- Ends the bending of a robot's wrist in one direction by meeting a fixed aluminium wedge in the forearm's fork.
- Datum: the bend axis.
- Seat: a milled flat on the cast aluminium wrist, 22 wide, in a plane 45 from the axis. It has two M4 threads, 7 deep, at 42 and 68 along the wrist.
- At the end of travel the wedge's flank, 28 wide, lies parallel to the seat in a plane 54 from the axis. It covers everything from 63 along the wrist outward.
- As the wrist swings, the fork's crotch passes at radius 100.
- The drive pushes with up to 53 N·m, and a crash at full speed brings about 7 J. Neither casting may be marked.
- Oil mist, 5 to 40 °C. Two in each robot, 600 a year.

Two aluminium castings would bruise each other here, so something softer has to come between them and be cheap to change. Acetal is tough, ignores oil and is quickly milled from plate.

The two planes leave exactly 9 mm, which is the thickness. The pad is 22 wide like its seat, and 48 long, from 31 to 79 along the wrist. It therefore overlaps the wedge by about 16 mm. Its outer corner swings at √(79² + 54²) = 96 and clears the crotch by 4.

The drive pushes with 53 / 0.071 = 750 N, about 3 N/mm² on the part that touches, which is light for acetal. The 7 J crash has to be tested.

One screw lies inside the contact, so both heads are sunk 4.5 mm, half a millimetre below the face. The 7 mm corner radii suit the cutter.

The part in CadQuery (millimetres):

```python
"""Wrist pad. The origin is the middle of its underside, 55 along the wrist and 45 from the bend axis; y runs along the wrist, and z out of the seat."""

import cadquery as cq

CLEARANCE = {3: 3.4, 4: 4.5, 5: 5.5, 6: 6.6, 8: 9.0, 10: 11.0, 12: 14.0, 16: 18.0}
COUNTERBORE = {3: 6.5, 4: 8.0, 5: 9.5, 6: 11.0, 8: 14.0, 10: 18.0}

PAD_SIZE = (22, 48, 9)
PAD_SCREWS = 26
PAD_AT = [(0, -PAD_SCREWS / 2), (0, PAD_SCREWS / 2)]

pad = (
    cq.Workplane("XY")
    .box(*PAD_SIZE, centered=(True, True, False))
    .edges("|Z")
    .fillet(7)
    .faces(">Z")
    .workplane(origin=(0, 0, PAD_SIZE[2]))
    .pushPoints(PAD_AT)
    .cboreHole(CLEARANCE[4], COUNTERBORE[4], 4.5)
)

result = pad
```
